The work spindle of our gear hobbing machine turns in two taper roller bearings, and this ring sets their preload. It sits on the spindle between a shoulder and the inner ring of the rear bearing.

Measured from the shoulder face, the bearing starts at 10 mm nominal. The exact distance is found at assembly and must then stay put. The seat is 130.03 mm in diameter; the shoulder is 136 mm with a 0.4 mm chamfer. The bearing's end face reaches out to 144.4 mm, and its cage begins at 158 mm. Lubricating oil flows through the 186 mm housing bore around the ring and on through the bearing.

An M130 x 2 nut, over whose thread on the spindle the ring must pass, clamps index hub, bearing and ring against the shoulder. Cutting forces up to 8 kN must not shift them. We build 40 machines a year, with one ring in each.

Preload depends on one distance, from shoulder to bearing, and that differs a little on every machine. I put it into a plain ring whose two faces are ground to suit: 0.01 mm off the ring brings the two inner rings 0.01 mm closer. The nut can then be pulled up hard, because the ring sets the preload and the nut's torque does not.

The ring is turned from C45 hollow bar, so there is no 130 mm core to bore out. It is drawn as the blank, 11 mm thick with 1 mm chamfers. A blank of the nominal 10 mm would have no stock to grind, and would be too thin for any machine whose distance comes out over 10 mm. At the nominal distance 0.5 mm comes off each face, which leaves 10 mm with 0.5 mm chamfers. The 130.1 mm bore is 0.07 mm over the seat, so it slides on cold. At 144 mm outside it backs almost the whole bearing face and leaves 21 mm all round for the oil.

The shoulder is the narrowest contact. Between its chamfer and the 0.5 mm one left on a ring ground to 10 mm, it runs from 131.1 to 135.2 mm diameter, or 857 mm². Even 100 kN of nut force gives 100,000/857 = 117 MPa, which C45 carries unhardened. A ring left near 11 mm keeps its 1 mm chamfers and touches only from 132.1 mm, on 651 mm²; that makes 154 MPa, which it carries too.

The part in FreeCAD (millimetres):

```python
"""Setting ring. Ground to the preload of the spindle's bearings, so that the nut clamps hub, cone and ring hard against the shoulder."""

import FreeCAD as App
import Part
from FreeCAD import Vector


def bushing(outside, bore, z0, z1, lead=0.5):
    """A ring with its four edges chamfered."""
    base = Vector(0, 0, z0)
    ring = Part.makeCylinder(outside / 2, z1 - z0, base).cut(Part.makeCylinder(bore / 2, z1 - z0, base))
    return ring.makeChamfer(lead, [e for e in ring.Edges if isinstance(e.Curve, Part.Circle)])


HUB_BORE = 130
SETTING_RING = (144, 10)
STOCK = 0.5  # on each face of the blank, to grind at assembly; the chamfers are deeper by as much
outside = SETTING_RING[0]
bore = HUB_BORE + 0.1
length = SETTING_RING[1] + 2 * STOCK

result = bushing(outside, bore, 0, length, 0.5 + STOCK)
Part.show(result)
```
